- One electrode of a rain sensor on top of a mower; it also fixes the outer shell. Heights are from the floor of its well in the shell.
- Below: an M6 stud ends at +0.75 mm. Around it lie a wire terminal and a lock washer, whose top is at −8.9 mm. This stack must be pressed firmly, metal to metal.
- The shell's hole is 12.4 mm at its narrowest.
- Counter-electrode: a flat ring, bore 22 mm, on the well's floor. A raindrop must bridge a gap of 2 mm.
- The surrounding shell is about 7 mm higher than the floor.
- Removed from above with a common key whenever the shell comes off.
- Lifting the mower by its shell puts about 40 N on each fixing.
- Number: 6,000 a year.

Conducting, rustproof and round: a turned part in 303 stainless.

The head is Ø18, which leaves exactly 2 mm to the 22 mm ring all round. It stands 27 mm above the well's floor, so it rises clear of the shell and rain runs down its side to the gap. The top edge has a 1 mm chamfer.

A Ø12 spigot goes 8.9 mm down through the shell and ends on the lock washer. The head reaches the well's floor at the same moment. The current path is therefore metal only, and the plastic can creep without loosening the contact.

The M6 thread starts at the spigot's end and engages 9.6 mm of the stud, far more than 40 N asks. A 3 mm hexagon socket, 4 mm deep, is broached in the top, so the pin needs no flats that would change the gap.

CAD program (build123d, mm):

```python
"""Rain pin."""

import math
from build123d import *

DRAFT = 1
DOME_FLOOR = 257.25  # floor of another well, 7 below the pin's; STUD_TAP and STUD_DRILL count from it
PIN_FLOOR = 264.25
PIN_D, PIN_H, PIN_SOCKET, PIN_SOCKET_L = 18, 27, 3, 4
STUD_SPIGOT_D = 12
STUD_TAP = 9.5
STUD_DRILL = 12
LID_Z = 233
MOUNT_H = 20
TERMINAL_Z = LID_Z + MOUNT_H
TERMINAL_T = 0.75
LOCK_WASHER_T = 1.6
SPIGOT_Z = TERMINAL_Z + TERMINAL_T + LOCK_WASHER_T


def tan(angle):
    return math.tan(math.radians(angle))


def taper(d, z0, z1, draft=DRAFT):
    """A round of diameter d at z0 that widens by the draft toward z1."""
    at, length = Plane((0, 0, z0), z_dir=(0, 0, z1 - z0)), abs(z1 - z0)
    return Solid.make_cone(d / 2, d / 2 + length * tan(draft), length, at) if draft else Solid.make_cylinder(d / 2, length, at)


def rod(d, z0, z1):
    return taper(d, z0, z1, 0)


def spun(*profile):
    """A body of revolution about z from (r, z); a third number rounds that corner."""
    with BuildPart() as part:
        with BuildSketch(Plane.XZ) as section:
            Polygon(*[corner[:2] for corner in profile], align=None)
            for r, z, radius in (corner for corner in profile if len(corner) > 2):
                fillet(section.vertices().sort_by_distance((r, z))[0], radius)
        revolve(axis=Axis.Z)
    return part.part


def drilled(d, z0, z1):
    """A drilled hole with the cone of a 140 degree drill."""
    return spun((0, z0), (d / 2, z0), (d / 2, z1), (0, z1 + math.copysign(d / 2 * tan(20), z1 - z0)))


def stud_spigot(floor):
    """(r, z) from the end that presses on the lock washer up to the seat on the well's floor."""
    r, end = STUD_SPIGOT_D / 2, SPIGOT_Z - floor
    return [(r - 0.3, end), (r, end + 0.3), (r, 0)]


def stud_hole(floor):
    end, seat = SPIGOT_Z - floor, DOME_FLOOR - floor
    return [rod(6, end, seat + STUD_TAP), drilled(5, end, seat + STUD_DRILL)]


PIN_PROFILE = [(PIN_D / 2 - 1, PIN_H), (PIN_D / 2, PIN_H - 1), (PIN_D / 2, 0)]
CHIP_ROOM = 1.5  # under a broached socket


def key_socket(flats, mouth, floor):
    return [hexagon(flats, *sorted((mouth, floor))), drilled(flats, mouth, floor + math.copysign(CHIP_ROOM, floor - mouth))]


def hexagon(flats, z0, z1):
    with BuildPart() as part:
        with BuildSketch(Plane.XY.offset(z0)):
            RegularPolygon(flats / 2, 6, major_radius=False)
        extrude(amount=z1 - z0)
    return part.part


spigot = stud_spigot(PIN_FLOOR)
with BuildPart() as pin:
    add(spun((0, PIN_H), *PIN_PROFILE, *spigot[::-1], (0, spigot[0][1])))
    add([*stud_hole(PIN_FLOOR), *key_socket(PIN_SOCKET, PIN_H, PIN_H - PIN_SOCKET_L)], mode=Mode.SUBTRACT)

result = pin.part
```
